This plate is the floor of a wood fire's steel firebox, with air ducts beneath it. Measure back from the inner side of the front plate.

The side walls are 740 mm apart at the front and 564.3 mm apart at 452 mm back, where a rear duct wall closes the space. All four edges must be joined gas-tight to painted steel neighbours. Underneath, a cross wall supports the floor from 268 to 273 mm back. It parts two air streams, so that joint must be tight too.

On top stand 39 kg of refractory linings and 150 N of logs, about 530 N together. The linings shield the floor from the flames. A log stop with a foot 5 mm thick is held by two M5 x 10 screws, 20 mm either side of the centre and 89 mm back. There is no reaching below once the box is closed. Quantity: 1,500 a year.

The joints decide the material: mild steel S235 welds readily to the neighbours and takes the same stove paint. The blank is laser-cut as a flat trapezium that follows the walls with 0.2 mm to spare a side, close enough to weld without filler strips.

Thickness comes from the screws more than from the load. Nobody can hold a nut underneath, so the two M5 holes are tapped in the plate. At 5 mm it gives one diameter of thread, and a 10 mm screw through a 5 mm foot just fills it.

That thickness is ample for strength. Even with all 530 N on a line midway across the 268 mm front span, the moment is 35.5 N m. Over 650 mm of width this gives 13 MPa, low enough for hot mild steel. The floor needs no ribs, so the air ducts below stay clear.

The part in CadQuery (millimetres):

```python
"""Firebox floor. Beneath it, primary air flows ahead of the cross wall and secondary air behind it.

y = 0 is the outer side of the 5 mm front plate; its inner side, from which the brief measures, is at y = 5.
"""

from math import radians, tan
import cadquery as cq

PLATE = 5
BOX_HALF = 370
TAPER = 11
WELD_GAP = 0.2
DUCT_Y = 457
ANDIRON_Y = 70
ANDIRON_FOOT = 36


def symmetric(half):
    """A right-hand run of points, continued by its mirror image."""
    return half + [(-x, y) for x, y in half[::-1] if x]


def wall_x(y):
    """Half the firebox's inside width."""
    return BOX_HALF - (y - PLATE) * tan(radians(TAPER))


def between_walls(front, back, gap):
    return symmetric([(wall_x(y) - gap, y) for y in (front, back)])


ANDIRON_SCREWS = [(x, ANDIRON_Y + ANDIRON_FOOT - 12) for x in (-20, 20)]

floor = (
    cq.Workplane("XY")
    .polyline(between_walls(PLATE, DUCT_Y, WELD_GAP))
    .close()
    .extrude(PLATE)
    .faces(">Z")
    .workplane(origin=(0, 0, 0))
    .pushPoints(ANDIRON_SCREWS)
    .hole(5)
)

result = floor
```
